Top cover of a 22.5 kg robotic mower. Datum: ground under the middle of the rear axle; x forward, y left, z up, mm.
- Lid below: six posts, tops at z 246, at x -10, 110 and 225, y ±56; two rests at (-47, ±162), z 218
- Skirt: its top edge is 210 from the centreline at x 85, 212 at x 250 and 202 at x 400, and closes at x 479; z = 199 - 0.06 (x - 65). It hangs from the hood at (118, ±199), (290, ±199), (402, ±189), (462, ±72)
- Console on top, fixed at (-48, ±56), (255, ±45); camera cowl at (312, ±53), (362, ±53); leads rise to both
- Stop button: body ±36 wide, x 26 to 154; its 6 mm pivot stubs at x 88, z 255.2 reach y ±46 and must be kept down
- Key turret, 32 across, at (185, 68)
- Rear tyres: top at z 212, y ±166 to ±216
- Bumps of 2.8 J through the skirt; sun and rain
- 20,000 a year

This piece is seen most and stands in the sun all season, so it is ASA, coloured through and injection moulded. A 3.5 mm wall carries a cover almost 600 mm long.

The mould parts along the hood's edge. That edge stands 1.5 mm above the skirt and 1 mm outside it, so small differences between two large mouldings don't show. Over the rear tyres it rises to clear them by about 5 mm.

Six wells reach down to the lid's posts, each with a 3 mm floor under its screw head. The console later covers them. The skirt's screws come from below into 8.5 mm bosses, so none show on the flank.

Three windows let the stop button and the leads through. The button's window is 78 mm wide, narrower than the 92 mm over the pivot stubs. The hood's underside therefore passes about 0.3 mm over the stubs and keeps them in their saddles without a clip.

CAD program (CadQuery, mm):

```python
"""Hood."""

import math
import cadquery as cq

DRAFT, RIB_DRAFT = 1, 0.5
CASE_WALL = 3.5
SHELL_WALL = 3
TRIM_WALL = 2.5
BOSS, PILOT, CLEAR, HEAD_ROOM, GRIP = 8.5, 3.3, 4.6, 9.5, 11.5  # for 4.2 thread-forming screws
SEAT = 4.6
MID_FLOOR_Z = 141
LID_TOP = 242
HOOD_POSTS = [(x, s * 56) for x in (-10, 110, 225) for s in (1, -1)]
POST_TOP = 246
REST_X = -47
REST_Y = 162
REST_Z = 218
KEY_AT = (185, 68, 258)
KEY_TURRET = 32
SEAM_X, SEAM_Z, SEAM_FALL, SEAM_GAP = 65, 199, 0.06, 1.5
HOOD_BACK = [(-113, 0, 262.5, 6), (-113, 50, 258, 6), (-111, 95, 249, 7), (-99, 133, 239, 7), (-78, 163, 229, 7), (-50, 182, 222, 7), (-15, 194, 218, 7), (22, 203, 215, 7), (52, 208, 205, 12)]  # x, y, z of the edge, height of its lip
SEAM_HALF = [(85, 210), (130, 211), (185, 212), (250, 212), (330, 210), (400, 202), (440, 181), (466, 135), (477, 65), (479, 0)]
HOOD_LIP, HOOD_LEAN, HOOD_OVERHANG = 14, 10, 1
CROWN_X, CROWN_Z, CROWN_FALL, CROWN_LONG, CROWN_WIDE = -88, 269, 0.04, 0.8, 0.45
SHOULDER = [(0.06, 0.25), (0.2, 0.5), (0.45, 0.76), (0.73, 0.93), (1, 1)]  # part of the way in, part of the way up
SKIRT_SCREWS_HALF = [(118, 199), (290, 199), (402, 189), (462, 72)]
CONSOLE_SCREWS = [(x, s * y) for x, y in ((-48, 56), (255, 45)) for s in (1, -1)]
HOOD_OPENINGS = [(89, 138, 78), (205, 78, 34), (391, 92, 84)]  # x, length, width
COWL_SCREWS = [(x, s * 53) for x in (312, 362) for s in (1, -1)]


def slope(angle):
    return math.tan(math.radians(angle))


def pairs(half):
    return [(x, s * y) for x, y in half for s in (1, -1)]


def cone(d, z0, z1, draft=0):
    """A round of diameter d at z0, narrowing by the draft to z1."""
    height, base, way = abs(z1 - z0), cq.Vector(0, 0, z0), cq.Vector(0, 0, z1 - z0)
    if not draft:
        return cq.Workplane(obj=cq.Solid.makeCylinder(d / 2, height, base, way))
    return cq.Workplane(obj=cq.Solid.makeCone(d / 2, d / 2 - height * slope(draft), height, base, way))


def post(d, z0, z1, bore):
    """Round boss widening from z0 to z1, with a bore from end to end, drafted the other way."""
    return cone(d, z0, z1, -RIB_DRAFT).cut(cone(bore, z0, z1, RIB_DRAFT))


def hoop(half, steps):
    """A smooth closed curve through a half's points."""
    sides = []
    for s in (1, -1):
        points = [cq.Vector(p.x, s * p.y, p.z) for p in half]
        start = cq.Vector(0, s * half[1].y / steps[1], 0)
        end = cq.Vector(0, -s * half[-2].y / (steps[-1] - steps[-2]), 0)
        sides.append(cq.Edge.makeSpline(points, tangents=[start, end], parameters=steps, scale=False))
    return cq.Wire.assembleEdges(sides)


def skin(bands, steps):
    """The solid inside a run of lofted bands, each a list of hoops; the first and the last hoop are flat, and are capped."""
    faces = [cq.Face.makeFromWires(hoop(bands[0][0], steps)), cq.Face.makeFromWires(hoop(bands[-1][-1], steps))]
    for band in bands:
        faces += cq.Solid.makeLoft([hoop(h, steps) for h in band], len(band) == 2).Faces()
    return cq.Workplane(obj=cq.Solid.makeSolid(cq.Shell.makeShell(faces)).fix())


def stepped_in(half, way):
    """A half's points moved in by way, square to its line in plan."""
    moved = []
    for k, p in enumerate(half):
        before = half[k - 1] if k else cq.Vector(half[1].x, -half[1].y, 0)
        after = half[k + 1] if k + 1 < len(half) else cq.Vector(before.x, -before.y, 0)
        come, go = (cq.Vector(d.x, d.y, 0).normalized() for d in (p - before, after - p))
        along = (come + go).normalized()
        depth = way[k] if isinstance(way, list) else way
        moved.append(p + cq.Vector(along.y, -along.x if p.y else 0, 0) * depth)
    return moved


def paces(half):
    return [float(sum((b - a).Length for a, b in zip(half[:k], half[1 : k + 1]))) for k in range(len(half))]


def seam_z(x):
    return SEAM_Z - (x - SEAM_X) * SEAM_FALL


def crown_z(x):
    return CROWN_Z - (x - CROWN_X) * CROWN_FALL


HOOD_EDGE = [cq.Vector(*p[:3]) for p in HOOD_BACK] + stepped_in([cq.Vector(x, y, seam_z(x) + SEAM_GAP) for x, y in [HOOD_BACK[-1][:2], *SEAM_HALF]], -HOOD_OVERHANG)[1:]
HOOD_STEPS = paces(HOOD_EDGE)


def hood_bands(depth):
    """The hood's lip and shoulder, depth under its outer face."""
    lips = [p[3] for p in HOOD_BACK] + [HOOD_LIP] * len(SEAM_HALF)
    lip = [p + cq.Vector(0, 0, h) for p, h in zip(stepped_in(HOOD_EDGE, [h * slope(HOOD_LEAN) for h in lips]), lips)]
    crown = [cq.Vector(x := CROWN_X + (p.x - HOOD_EDGE[0].x) * CROWN_LONG, p.y * CROWN_WIDE, crown_z(x) - depth) for p in HOOD_EDGE]
    climbs = [math.atan2((c.z + depth - p.z) * SHOULDER[0][1], math.hypot(c.x - p.x, c.y - p.y) * SHOULDER[0][0]) for p, c in zip(lip, crown)]
    lip = [p - cq.Vector(0, 0, depth * math.tan((math.pi / 2 - a) / 2)) for p, a in zip(stepped_in(lip, depth), climbs)]
    shoulder = [[cq.Vector(p.x + (c.x - p.x) * a, p.y + (c.y - p.y) * a, p.z + (c.z - p.z) * b) for p, c in zip(lip, crown)] for a, b in SHOULDER]
    return [[stepped_in(HOOD_EDGE, depth), lip], [lip, *shoulder]]


def hollow(outer, inner, steps):
    """The wall between two sets of bands."""
    return skin([band[::-1] for band in outer[::-1]] + [[outer[0][0], inner[0][0]]] + inner, steps)


def filled(bands, steps, z):
    """All that lies under a set of bands, down to z."""
    return skin([[[cq.Vector(p.x, p.y, z) for p in bands[0][0]], bands[0][0]], *bands], steps)


bosses = cq.Workplane()
for x, y in pairs(SKIRT_SCREWS_HALF):
    bosses = bosses.union(post(BOSS, seam_z(x) + 0.5, CROWN_Z, PILOT).translate((x, y, 0)))
for x, y in pairs([(REST_X, REST_Y)]):
    bosses = bosses.union(post(BOSS, REST_Z, CROWN_Z, 4).translate((x, y, 0)))
bosses = bosses.intersect(filled(hood_bands(CASE_WALL / 2), HOOD_STEPS, MID_FLOOR_Z))

hood = hollow(hood_bands(0), hood_bands(CASE_WALL), HOOD_STEPS).union(bosses)
for x, y in HOOD_POSTS:  # wells for the screws into the lid
    hood = (
        hood.union(cone(HEAD_ROOM + 2 * TRIM_WALL, POST_TOP, crown_z(x) - 1, -DRAFT).translate((x, y, 0)))
        .cut(cone(HEAD_ROOM, POST_TOP + SHELL_WALL, CROWN_Z + 1, -DRAFT).translate((x, y, 0)))
        .cut(cone(CLEAR, POST_TOP, POST_TOP + SHELL_WALL).translate((x, y, 0)))
    )
for x, y in CONSOLE_SCREWS:
    top = (x, y, crown_z(x) + 0.5)
    hood = hood.union(cone(BOSS, 0, -GRIP, RIB_DRAFT).translate(top)).cut(cone(PILOT, 0, -GRIP, RIB_DRAFT).translate(top))
for x, y in COWL_SCREWS:
    top = (x, y, crown_z(x) + 0.5)
    hood = hood.union(cone(BOSS + 1, 0, -SEAT, RIB_DRAFT).translate(top)).cut(cone(CLEAR, 0, -SEAT).translate(top))
for x, length, width in HOOD_OPENINGS:
    hood = hood.cut(cq.Workplane(origin=(x, 0, 220)).rect(length, width).extrude(CROWN_Z + 1 - 220).edges("|Z").fillet(8))
hood = hood.cut(cone(KEY_TURRET + 2, LID_TOP, CROWN_Z).translate((KEY_AT[0], KEY_AT[1], 0)))

result = hood
```
